- Housing that tilts an infrared camera under an aircraft, from 10° up to 90° down.
- Datum: where the tilt and pan axes cross; x along the tilt axis, y aft, z up. The camera looks along −y.
- Room: between two yoke arms at x = ±48, inside a round belly opening of 160 mm diameter.
- Starboard pivot: fixed 12 mm hollow stub with a 12 × 21 × 5 bearing, its outer face at x = −46.
- Port side: a 116 × 2 mm lid with the tilt servo, its inner face at x = 42.5, with four 3.2 mm holes on a 100 mm circle.
- Camera: body x −28 to 16, y −24 to 30, z ±22; 38 mm lens to y = −67.5; four M3 threads in its x = −28 face at y ±17, z ±15.
- Window: 42 × 2 mm disc.
- Load: camera of up to 1.5 kg at 4 g, 59 N.
- 20 a year.

A sphere keeps the same gap to a round opening at every pan and tilt angle. With a 76 mm radius that gap is 4 mm. The sides are cut flat at x = ±46, which leaves 2 mm to each arm.

The port side opens to 112 mm for the camera. Drawn back 19 mm, its farthest corner lies √(49² + 22²) = 54 mm from the axis, so it passes. The lid sits on a ledge round this opening and on four posts. The posts' outer ends reach √(64² + 42.5²) = 76.8 mm from the centre, 0.8 mm proud of the sphere, so they pass the belly opening with 3.2 mm instead of 4 mm.

The camera hangs on four 11 mm posts from the starboard wall. Its screws go in from outside through wells, over 4 mm floors. The window drops into a 2.5 mm deep seat, so its face lies 0.5 mm below the rim.

Sintered PA12 forms the 2 mm wall, posts and seats in one piece without a tool. Sintering isn't accurate enough for the 21 mm bearing seat, so that is bored afterwards.

The part in FreeCAD (millimetres):

```python
"""Camera shell."""

import math

import FreeCAD as App
import Part
from FreeCAD import Vector

CLEAR = {3: 3.4, 4: 4.5, 5: 5.5, 6: 6.6, 8: 8.4}  # clearance holes by screw size
PILOT = 2.3  # for the 2.9 tapping screws
BALL_R = 76
BALL_HALF = 46
TURRET_WALL = 2
PAN_BEARING = (12, 21, 5)  # 6801
LID_X = 42.5
LID_R = 56
LID_SCREW_R = 50
CAMERA_X = (-28, 16)
LENS_D = 38
WINDOW_D = 42
WINDOW_Y = -69.5
CAMERA_SCREWS = [(y, z) for y in (-17, 17) for z in (-15, 15)]
AHEAD, LEFT, RIGHT = (Vector(*v) for v in ((0, -1, 0), (1, 0, 0), (-1, 0, 0)))


def sin(degrees):
    return math.sin(math.radians(degrees))


def cos(degrees):
    return math.cos(math.radians(degrees))


def circle_of(radius, count, first=0):
    return [(radius * cos(first + 360 * k / count), radius * sin(first + 360 * k / count)) for k in range(count)]


def block(xs, ys, zs):
    return Part.makeBox(*(abs(b - a) for a, b in (xs, ys, zs)), Vector(min(xs), min(ys), min(zs)))


def boss(shape, at, way, d, length):
    return shape.fuse(Part.makeCylinder(d / 2, length, Vector(*at), way)).removeSplitter()


def bore(shape, at, way, d, depth):
    return shape.cut(Part.makeCylinder(d / 2, depth, Vector(*at), way))


def socket(shape, at, way, d, depth, lead=0.5):
    """A bore with a lead-in at its mouth."""
    shape = bore(shape, at, way, d, depth)
    return shape.cut(Part.makeCone(d / 2 + lead, d / 2, lead, Vector(*at), way))


def slot(x, r, separation, height):
    """A slot face across the x axis, lying along y with its centre at y = r."""
    a, b, h = r - separation / 2, r + separation / 2, height / 2
    return Part.Face(Part.Wire([
        Part.LineSegment(Vector(x, a, -h), Vector(x, b, -h)).toShape(),
        Part.Arc(Vector(x, b, -h), Vector(x, b + h, 0), Vector(x, b, h)).toShape(),
        Part.LineSegment(Vector(x, b, h), Vector(x, a, h)).toShape(),
        Part.Arc(Vector(x, a, h), Vector(x, a - h, 0), Vector(x, a, -h)).toShape(),
    ]))


LID_SCREWS = circle_of(LID_SCREW_R, 4, 45)


def ball(radius):
    return Part.makeSphere(radius, Vector(0, 0, 0), Vector(1, 0, 0))


inner = BALL_HALF - TURRET_WALL
reach = BALL_R + 1  # clear of the ball
room = ball(BALL_R - TURRET_WALL).common(
    block((-inner, LID_X - 2), (WINDOW_Y + 1.2, reach), (-reach, reach)))
part = ball(BALL_R).common(
    block((-BALL_HALF, BALL_HALF), (WINDOW_Y - 2.5, reach), (-reach, reach)))
part = part.cut(room)
part = bore(part, (0, 0, 0), LEFT, 2 * LID_R, BALL_R)
part = socket(part, (BALL_HALF, 0, 0), RIGHT, 2 * LID_R + 4.4, BALL_HALF - LID_X, 0.3)
for y, z in LID_SCREWS:
    lug = slot(LID_X, LID_SCREW_R * 1.1, 10, 8).extrude(RIGHT * 9)
    lug.rotate(Vector(0, 0, 0), Vector(1, 0, 0), math.degrees(math.atan2(z, y)))
    part = part.fuse(lug).removeSplitter()
    part = socket(part, (LID_X, y, z), RIGHT, PILOT, 9, 0.3)
part = boss(part, (-inner, 0, 0), LEFT, PAN_BEARING[1] + 6, 5)
part = bore(part, (-BALL_HALF, 0, 0), LEFT, PAN_BEARING[1] - 2, 10)
part = socket(part, (-BALL_HALF, 0, 0), LEFT, PAN_BEARING[1], PAN_BEARING[2], 0.4)
for y, z in CAMERA_SCREWS:
    part = boss(part, (-inner, y, z), LEFT, 11, inner + CAMERA_X[0])
    part = bore(part, (-BALL_HALF, y, z), LEFT, CLEAR[3], BALL_HALF)
    part = bore(part, (-BALL_HALF, y, z), LEFT, 6.5, BALL_HALF + CAMERA_X[0] - 4)
part = bore(part, (0, 0, 0), AHEAD, LENS_D + 0.6, BALL_R)
part = bore(part, (0, WINDOW_Y, 0), AHEAD, WINDOW_D + 0.3, 5)

result = part.removeSplitter()
Part.show(result)
```
